- Holds a glass lifter's tilting yoke upright by stopping a latch bar. It must be replaceable when worn.
- Datum: the tilt pin's axis; "out" is away from the glass.
- Yoke: 45 mm wide and 60 mm thick, front face 22 mm out, top 85 mm up. The steel deck of the frame that carries the glass lies 15 mm behind its back.
- Latch bar: hardened, 16 mm thick, lying across the yoke 95 mm up. Its outer side touches the plane of the yoke's front face. It swings upward on a 64 mm lever and a spring returns it.
- As the yoke comes upright, the catch must lift the bar by itself and let it drop behind.
- A fixed stop needs a flat front face 40 mm out, between 54 and 66 mm up. With the yoke upright, the stop stands 1.5 mm clear of that face, so that the yoke can swing a little past upright and the bar can drop.
- Load: 11.8 kN outward from the bar, and a quarter more in the proof test.
- Rain and grit; 200 a year.

Bar and catch meet along a line. At 14.8 kN over 45 mm, the contact pressure is about 1,200 MPa, so the catch is hardened 42CrMo4.

It is an 18 mm flat bar, as wide as the yoke, standing on the yoke's front face. Its back is then exactly where the latch bar bears, and its front lies 40 mm out for the stop. The top is 104 mm up, 9 mm above the contact line.

The front is sawn off at a ramp that rises 1.7 mm for each millimetre of thickness. The incoming bar rides up it. A milled 4 mm land keeps the top from ending in a sharp edge.

Two tapped M10 holes, 56 mm up, take screws from behind, so nothing stands out in front. The deck, 15 mm behind the yoke, leaves too little room for a common hex key, so the yoke must be taken off the frame before the catch can be changed. Bending at the holes is 14.8 kN × 39 mm = 577 N m. The 25 mm of width that the holes leave carries about 430 MPa, more than structural steel would stand.

The model, in FreeCAD:

```python
"""Catch. Y is up and Z is out, from the yoke's front face; the tilt pin's axis lies at Y = 48, Z = -22."""

import math
import FreeCAD as App
import Part
from FreeCAD import Vector

YOKE_W = 45
CATCH_T, CATCH_BOTTOM, CATCH_TOP, CATCH_LAND, CATCH_RAMP = 18, 80, 152, 4, 60
CATCH_SCREW_X = 11.5
CATCH_SCREW_UP = 104
CATCH_POINT = CATCH_TOP + CATCH_LAND * math.tan(math.radians(CATCH_RAMP))

profile = [
    (CATCH_BOTTOM, 0),
    (CATCH_TOP, 0),
    (CATCH_TOP, CATCH_LAND),
    (CATCH_POINT - CATCH_T * math.tan(math.radians(CATCH_RAMP)), CATCH_T),
    (CATCH_BOTTOM, CATCH_T),
]
points = [Vector(-YOKE_W / 2, y, z) for y, z in profile]
catch = Part.Face(Part.makePolygon(points + points[:1])).extrude(Vector(YOKE_W, 0, 0))

for x in (-CATCH_SCREW_X, CATCH_SCREW_X):
    catch = catch.cut(Part.makeCylinder(10 / 2, CATCH_T + 2, Vector(x, CATCH_SCREW_UP, -1)))  # M10

result = catch
Part.show(result)
```
